Nitrogen-cooled walls line a vacuum chamber. At the front edge of the floor, and again of the roof, one pipe must join two lengthwise headers and feed four cooling tubes. Design that pipe.

- Datum: its middle, on the headers' centre plane.
- The lengthwise headers are 50 square with 3 walls, 750 to either side. Their ends may be cut to suit.
- The cooling tubes are 28 square with a bore of 22. They meet the pipe square, at 150 and 450 to either side, and their ends lie in one plane.
- Tubes and headers lie flat on the same copper sheet, so their faces on that side are flush.
- 70 is free in front of the tubes' ends.
- Liquid nitrogen at up to 3 bar over air pressure inside, vacuum outside; black toward the test article.
- Two a year.

I take 50 x 50 x 3 square tube in 304L, the section of the headers it joins. Both ends are sawn at 45°, so each corner is one plain mitre seam with the full bore open. The piece is 1550 long on its outer side and 1450 on its inner side.

Four holes of 21 go through the inner wall only. Being smaller than the tubes' bore of 22, they leave each tube's whole end standing on the wall, where it is welded all round. The tubes are thinner than the header but must lie on the same sheet, so the holes sit (50 - 28) / 2 = 11 off the middle, toward the sheet. That still leaves 0.5 to the inside of the side wall.

With 3 bar over air pressure inside and vacuum outside, a flat side 44 wide sees 0.4 x 44² / (2 x 3²) = 43 MPa. Sawing and drilling are all it needs. It is blackened with the finished shroud.

The model, in build123d:

```python
"""Shroud cross header."""

from build123d import *

TUBE_D = 28
CORE_WALL = 3
LONG_HEADER = 50
HEADER_X = 750
HEADER_SINK = (LONG_HEADER - TUBE_D) / 2  # the long headers lie on the sheet, like the tubes
LONG_TUBE_X = [k * HEADER_X / 5 for k in (-3, -1, 1, 3)]  # they cool floor and roof between the long headers
TUBE_BORE = 21
STAINLESS = "stainless steel 304L"
BLACK = "black paint"
X, Y, Z = Vector(1, 0, 0), Vector(0, 1, 0), Vector(0, 0, 1)
SIDES = (-1, 1)
STANDING = (Align.CENTER, Align.CENTER, Align.MIN)
PIECES = {}


def listed(entry):
    def note(make):
        folder = make.__name__.removeprefix("make_")
        PIECES[folder.replace("_", " ").capitalize()] = entry if "bought" in entry else {"folder": folder, **entry}
        return make

    return note


def made(material, finish, **more):
    return listed({"material": material, "finish": finish, **more})


def at(origin, z=Z, x=None):
    """The place of a piece whose own z and x point these ways."""
    z = Vector(z).normalized()
    return Location(Plane(origin, x_dir=x or (X if abs(z.X) < 1e-9 else Y if abs(z.Y) < 1e-9 else Z), z_dir=z))


def rect(x0, x1, y0, y1, *r):
    return [(x0, y0, *r), (x1, y0, *r), (x1, y1, *r), (x0, y1, *r)]


def centred(w, h, x=0, y=0, *r):
    return rect(x - w / 2, x + w / 2, y - h / 2, y + h / 2, *r)


def outline(points, cuts=(), holes=()):
    """A sketch through corners (x, y), (x, y, radius) or (x, y, -chamfer), less cut-outs and holes (x, y, d)."""
    with BuildSketch() as sketch:
        Polygon(*[p[:2] for p in points], align=None)
        for x, y, r in (p for p in points if len(p) == 3):
            (fillet if r > 0 else chamfer)(sketch.vertices().sort_by_distance((x, y, 0))[0], abs(r))
        if cuts:
            add([outline(cut) for cut in cuts], mode=Mode.SUBTRACT)
        for d in {h[2] for h in holes}:
            with Locations(*[h[:2] for h in holes if h[2] == d]):
                Circle(d / 2, mode=Mode.SUBTRACT)
    return sketch.sketch


def pad(points, z0, z1, cuts=(), holes=(), mode=Mode.ADD):
    extrude(Pos(0, 0, z0) * outline(points, cuts, holes), amount=z1 - z0, dir=Z, mode=mode)


def boss(starts, way, d, length, mode=Mode.ADD):
    with Locations(*[at(p, way) for p in starts]):
        Cylinder(d / 2, length, align=STANDING, mode=mode)


def drill(starts, way, d, deep):
    boss(starts, way, d, deep, Mode.SUBTRACT)


def square_tube(w, wall, length):
    pad(centred(w, w), 0, length, [centred(w - 2 * wall, w - 2 * wall)])


@made(STAINLESS, BLACK)
def make_shroud_cross_header():
    """Joins two long headers at the front; the long tubes meet it from +x.

    It runs along z from one end, so its middle lies at z = 775; the sheet is toward +y.
    """
    middle = HEADER_X + LONG_HEADER / 2
    with BuildPart() as header:
        square_tube(LONG_HEADER, CORE_WALL, 2 * middle)
        for s in SIDES:
            split(bisect_by=Plane((0, 0, middle + s * HEADER_X), z_dir=Z * s + X), keep=Keep.BOTTOM)
        drill([(0, HEADER_SINK, middle + x) for x in LONG_TUBE_X], X, TUBE_BORE, LONG_HEADER)
    return header.part


result = make_shroud_cross_header()
```
